The sheet-metal belly of a 105 kg ground vehicle needs a stiffener along its middle, for the moment when it grounds on a stone with about half its weight, 500 N. The belly's inner face is flat from x = -59 to 244 mm and has M5 studs on its centre line at x = -40, 30, 130 and 230. The studs at 30 and 230 also carry posts, 8 mm across flats, for a brake resistor 60 mm wide, whose underside hangs 32 mm above the belly. Motors stand 44 mm to either side of the centre line. 40 a year.

A flat bar would bend with the sheet, so the stiffener needs height, and 32 mm under the resistor is what there is. I take a standard 30 x 30 x 2 channel in 6063-T6, open side up. Its web lies on the belly and takes the studs, its legs stop 2 mm below the resistor, and the 26 mm between them leaves room for posts and a socket spanner.

It is sawn to 295 mm, from x = -55 to 240, just short of the belly's bends. With 500 N at mid-length the moment is 500 x 295 / 4 = 37 N m. At a stud hole the section modulus is about 810 mm³, which gives 46 MPa, well under the alloy's yield.

Four 5.5 mm holes in the web are the only other work. A folded channel would do the same job, with two bends more.

The part in CadQuery (millimetres):

```python
"""Keel."""

import cadquery as cq

SHEET = 2
DUMP_X = 130
DUMP_HOLES = 200
KEEL, KEEL_X, KEEL_STUD_X = 30, (-55, 240), (-40, DUMP_X, DUMP_X - DUMP_HOLES / 2, DUMP_X + DUMP_HOLES / 2)  # a channel between the motors halves the belly's span
CLEAR = {3: 3.4, 4: 4.5, 5: 5.5, 6: 6.6, 8: 9, 10: 11}

KEEL_HOLES = [(x, 0) for x in KEEL_STUD_X]


def block(x, y, z):
    return (
        cq.Workplane("XY")
        .box(x[1] - x[0], y, z[1] - z[0], centered=(False, True, False))
        .translate((x[0], 0, z[0]))
    )


keel = (
    block(KEEL_X, KEEL, (0, KEEL))
    .cut(block(KEEL_X, KEEL - 2 * SHEET, (SHEET, KEEL)))
    .pushPoints(KEEL_HOLES)
    .circle(CLEAR[5] / 2)
    .cutBlind(SHEET)
)

result = keel
```
